On the right of a pool cleaner, two gears carry the drive from the front wheel to the scrubbing roller; this part encloses them against grit and supports their outer ends. Origin: the roller's axis at the chassis wall's outer face; x rearward, z up, y outward, mm. The roller gear has a tip radius of 21 and runs in a ball bearing 24 across, at y 13.8 to 18.8. The idler, tip radius 14.3, turns at x 28, z 16 on a sleeve 10 x 12 x 13, over a hollow chassis pin of about 5.4 bore. The front wheel turns at x 88.6, z 50.5; its gear, tip radius 58.5, lies at y 2 to 16.5, and its drum, radius 61, beyond that. Screw bosses with pilots for 4.2 mm screws end at y 13.6, at x 46.6, z -13.5 and x 71.6, z -15.5. A rotating brush cup of 32 bore begins at y 17. The floor is at z -39.5. Jammed, each mesh carries 86 N. 20,000 a year.

An open shell against the chassis wall does the job in one acetal moulding, parted at its open face. Its face is 2.4 mm thick and stands at y 16, just short of the brush. The rounded nose has a radius of 24 mm, which leaves about half a millimetre round the gear and 15 mm to the floor. At the back the shell is cut to an arc of 61.5 mm, so that the wheel's gear passes and the idler can reach it. On this side the shell has no wall and stands 3 mm off the wheel's teeth, so it keeps out coarse grit only; sand still gets in, and the gears need backlash for it.

The bearing needs more depth than the face allows, so its seat is a boss 29 mm across that reaches into the brush's cup. A lip at its end keeps the bearing from moving outward. In a jam the idler feels both meshes, 172 N, on a pin fixed at one end only. A short spigot therefore enters the pin's bore and holds its free end, and a low pad clamps the sleeve. Two plain holes take the screws.

CAD program (FreeCAD, mm):

```python
"""Right roller case, drawn in place on the cleaner: the brief's origin lies at x -179.6, y 112, z 38.5, and the axes point the same way."""

import math
import FreeCAD as App
import Part
from FreeCAD import Vector

DRAFT = math.tan(math.radians(1.0))
AXLE_X, AXLE_Z = 91, 89
HULL_Y = 112
BIG_M = 1.5
WHEEL_TEETH = 76
IDLER_TEETH = 17
ROLLER_TEETH = 26
DRUM_R = 61
ROLLER_BEARING = (15, 24, 5)
ROLLER_BEARING_Y = 125.8
IDLER_SLEEVE = (10, 12)
ROLLER_ANGLE = 209.7  # from the front axle
IDLER_REACH = BIG_M * (WHEEL_TEETH + IDLER_TEETH) / 2
ROLLER_REACH = IDLER_REACH + BIG_M * (IDLER_TEETH + ROLLER_TEETH) / 2
IDLER_X, ROLLER_X = (reach * math.cos(math.radians(ROLLER_ANGLE)) - AXLE_X for reach in (IDLER_REACH, ROLLER_REACH))
IDLER_Z, ROLLER_Z = (reach * math.sin(math.radians(ROLLER_ANGLE)) + AXLE_Z for reach in (IDLER_REACH, ROLLER_REACH))
NOSE_R, CASE_Y, CASE_WALL, IDLER_PIN_BORE, CASE_SLEEVE = 24, 128, 2.4, 5.2, 13
CASE_SCREWS = [(-133, 25), (-108, 23)]


def outline(points, y, inset=0.0):
    """A closed convex line at y through corners (x, z) or (x, z, radius), moved inward by inset."""
    spots = [Vector(p[0], y, p[1]) for p in points]
    bends = []
    for k, spot in enumerate(spots):
        a = (spot - spots[k - 1]).normalize()
        b = (spots[(k + 1) % len(spots)] - spot).normalize()
        p = spot + Vector(-a.z - b.z, 0, a.x + b.x) * (inset / (1 + a.dot(b)))
        if len(points[k]) > 2:
            turn = a.getAngle(b)
            radius = points[k][2] - inset
            reach = radius * math.tan(turn / 2)
            middle = p + (b - a).normalize() * (radius / math.cos(turn / 2) - radius)
            bends.append([p - a * reach, middle, p + b * reach])
        else:
            bends.append([p])
    edges = []
    for bend, following in zip(bends, bends[1:] + bends[:1]):
        if len(bend) == 3:
            edges.append(Part.Arc(*bend).toShape())
        edges.append(Part.LineSegment(bend[-1], following[0]).toShape())
    return Part.Wire(edges)


def slab(points, *levels):
    """An outline drawn through levels, each (y, inset), with draft or chamfers."""
    return Part.makeLoft([outline(points, y, inset) for y, inset in levels], True, True)


def turned(points, x, z):
    """A profile (r, y), revolved about the line along y through x, z."""
    corners = [Vector(x + r, y, z) for r, y in points]
    face = Part.Face(Part.makePolygon(corners + corners[:1]))
    return face.revolve(Vector(x, 0, z), Vector(0, 1, 0), 360)


def rod(d, start, end, x, z, draft=0.0):
    """A round pin of diameter d at start, which narrows by draft toward its end."""
    return turned([(0, start), (d / 2, start), (d / 2 - draft * abs(end - start), end), (0, end)], x, z)


def ring(inner, outer, start, end, x, z, draft=0.0):
    """A tube between two radii, whose wall thins by draft toward its end."""
    lean = draft * abs(end - start)
    return turned([(inner, start), (outer, start), (outer - lean, end), (inner + lean, end)], x, z)


def case_outline():
    """Side view of the roller's end bracket."""
    return [
        (ROLLER_X - NOSE_R, ROLLER_Z - NOSE_R, NOSE_R),
        (-99, ROLLER_Z - NOSE_R, 5),
        (-99, 45),
        (-140, 73, 3),
        (-160, 73, 8),
        (ROLLER_X - NOSE_R, ROLLER_Z + NOSE_R - 7.6, NOSE_R),
    ]


seat, lip = ROLLER_BEARING[1] / 2 - 0.04, ROLLER_BEARING_Y + ROLLER_BEARING[2]
case = slab(case_outline(), (HULL_Y, 0), (CASE_Y - 1, 0.3), (CASE_Y, 1.2))
case = case.cut(slab(case_outline(), (HULL_Y - 1, 2.1), (CASE_Y - CASE_WALL, 2.5)))
case = case.cut(rod(2 * DRUM_R + 1, HULL_Y - 1, CASE_Y + 1, -AXLE_X, AXLE_Z, -DRAFT))
# A spigot in the idler's pin sets the gears' distance, a pad clamps its sleeve, and a boss inside the brush seats the bearing
case = case.fuse(ring(1.2, IDLER_PIN_BORE / 2 + 0.1, CASE_Y - CASE_WALL + 0.1, CASE_Y - CASE_WALL - 4, IDLER_X, IDLER_Z, DRAFT))
case = case.fuse(ring(IDLER_SLEEVE[0] / 2 - 0.6, IDLER_SLEEVE[1] / 2 - 0.1, CASE_Y - CASE_WALL + 0.1, HULL_Y + CASE_SLEEVE, IDLER_X, IDLER_Z))
case = case.fuse(rod(2 * seat + 4.9, CASE_Y - 0.5, lip + 1.6, ROLLER_X, ROLLER_Z, DRAFT))
case = case.cut(turned([
    (0, CASE_Y - CASE_WALL - 0.5),
    (seat + 0.9, CASE_Y - CASE_WALL - 0.5),
    (seat, CASE_Y - CASE_WALL + 0.4),
    (seat, lip),
    (seat - 1.4, lip),
    (seat - 1.4, lip + 2),
    (0, lip + 2),
], ROLLER_X, ROLLER_Z))
for x, z in CASE_SCREWS:
    case = case.cut(rod(4.6, CASE_Y - 4, CASE_Y + 1, x, z))

result = case.removeSplitter()
Part.show(result)
```
